A drone's camera is steadied by three small motors in series. This part links the first, which turns about an upright axis, to the second, whose axis runs fore and aft. The two axes cross; measure from there.

- The first motor's output faces down, 64 mm above.
- The second motor's body mounts on a face 59 mm behind, looking forward.
- Both motors are 36 mm in diameter, with four M3 threads at ±6.4, ±6.4 mm. Leads pass an 8 mm hole in the middle.
- An electronics housing is held behind the second motor by that motor's own screws.
- The camera swings in the space between the motors, which must stay open.
- Up to 0.93 kg hangs from it, taken as 20 mm ahead of the upright axis, with shocks of 3 g.
- One per aircraft, 10,000 a year, outdoors.

The two mounting faces stand at right angles, and the camera fills the corner between them. An elbow that runs round the outside is the direct link. I die-cast it in A380, lying so that both legs draw from the die, and drill its holes in a jig so that they are square to their faces.

It is 4 mm thick throughout. Each end is a 38 mm disc that backs the whole 36 mm motor, with an 8 mm centre hole and four 3.4 mm clearance holes. Between the discs the arm narrows to about 22 mm, which saves weight that the first motor would have to turn. The corner has a 20 mm inside radius.

At 3 g the load is 27 N, about 81 mm ahead of the upright leg, or 2.2 N m. Where that leg leaves the bend, its section of 22 x 4 mm has a modulus of 59 mm³, so it sees about 38 MPa.

CAD program (OpenSCAD, mm):

```openscad
// Yaw arm, drawn upside down: x runs forward and z down from the corner of its inner faces. The two motors' axes cross at (59, 0, 60).

$fn = 96;
eps = 0.01;

SIDES = [1, -1];
M3_CLEAR = 3.4;
YAW_Y = -141;
GIMBAL_Z = 112;
YAW_MOTOR_Z = 194;
GIMBAL_MOTOR_H = 18;
GIMBAL_BORE = 8;
GIMBAL_SCREW = 6.4;
GIMBAL_SCREWS = [for (x = SIDES, y = SIDES) [x * GIMBAL_SCREW, y * GIMBAL_SCREW]];
ELBOW_T = 4;
ELBOW_R = 20;
ELBOW_W = 22;
ELBOW_DISC = 38;
ROLL_MOTOR_Y = -82;
YAW_ARM = [ROLL_MOTOR_Y - YAW_Y, YAW_MOTOR_Z - GIMBAL_MOTOR_H - ELBOW_T - GIMBAL_Z];

machined = true;

// A block that rises from the middle of its base; draft narrows it, a negative one widens it.
module block(w, l, h, draft = 0) {
    more = -h * tan(draft);
    rotate([90, 0, 90])
        linear_extrude(l, center = true)
            polygon([[-w / 2, 0], [w / 2, 0], [w / 2 + more, h], [-w / 2 - more, h]]);
}

// The quarter bend between the seats, with a short tab into each of them.
module bend() {
    intersection() {
        translate([ELBOW_R, ELBOW_R])
            difference() {
                circle(ELBOW_R + ELBOW_T);
                circle(ELBOW_R);
            }
        translate([-ELBOW_R, -ELBOW_R]) square(2 * ELBOW_R);
    }
    translate([ELBOW_R, -ELBOW_T]) square([eps, ELBOW_T]);
    translate([-ELBOW_T, ELBOW_R]) square([ELBOW_T, eps]);
}

// A motor seat, waisted towards the bend at -x.
module seat(reach, machined) {
    linear_extrude(ELBOW_T)
        difference() {
            union() {
                circle(ELBOW_DISC / 2);
                polygon([
                    [ELBOW_R - reach, -ELBOW_W / 2], [-5, -18.2],
                    [-5, 18.2], [ELBOW_R - reach, ELBOW_W / 2]
                ]);
            }
            if (machined) {
                circle(GIMBAL_BORE / 2);
                for (at = GIMBAL_SCREWS)
                    translate(at) circle(M3_CLEAR / 2);
            }
        }
}

// A waisted gimbal arm with a motor seat at each end, a along x and b along z from the corner of its inner faces.
module elbow(a, b, machined) {
    intersection() {
        rotate([90, 0, 0])
            linear_extrude(2 * ELBOW_W, center = true)
                bend();
        rotate([0, 45, 0])
            block(ELBOW_W - 0.8, 3 * ELBOW_R, ELBOW_R, draft = -1.5);
    }
    translate([a, 0, 0]) rotate([180, 0, 0]) seat(a, machined);
    translate([0, 0, b]) rotate([0, -90, 0]) seat(b, machined);
}

elbow(YAW_ARM[0], YAW_ARM[1], machined);
```
